The hollow head on top of a manipulator's post is closed by a loose round lid, 5 mm thick, which rests on the rim of a welded tube of 219 mm outside diameter and 103 mm height. One central M12 bolt passes through a 13.5 mm hole in the lid and screws into the post's end plate at the foot of that tube, and a fitter may tighten it to 40 kN; the part must stop the bolt from dishing the lid. It sits hidden in the dry head, near a caster, and 25 are needed a year.

The lid is held up only at its rim, so the bolt's pull needs its own path down the middle. A plain tube round the bolt gives it, cut to the same 103 mm as the head so that the lid lies flat on both.

The bore is 13 mm, which slips over the M12 bolt and keeps the spacer centred. With 21 mm outside, the ring bears on about 203 mm² round the lid's hole, and 40 kN makes 197 MPa there, well under the yield of S355. A thinner wall would save nothing worth having.

It is sawn from tube, with no machining beyond the two cuts. Being loose, it misses the paint that the welded post receives, so it is zinc plated.

The model, in CadQuery:

```python
"""Head spacer."""

import cadquery as cq

HEAD_H = 103
HEAD_WALL = 4
HEAD_SPACER_D = 21


def tube(d, bore, length, z=0):
    return (
        cq.Workplane("XY", origin=(0, 0, z))
        .circle(d / 2)
        .circle(bore / 2)
        .extrude(length)
    )


d = HEAD_SPACER_D
bore = HEAD_SPACER_D - 2 * HEAD_WALL
length = HEAD_H

result = tube(d, bore, length)
```
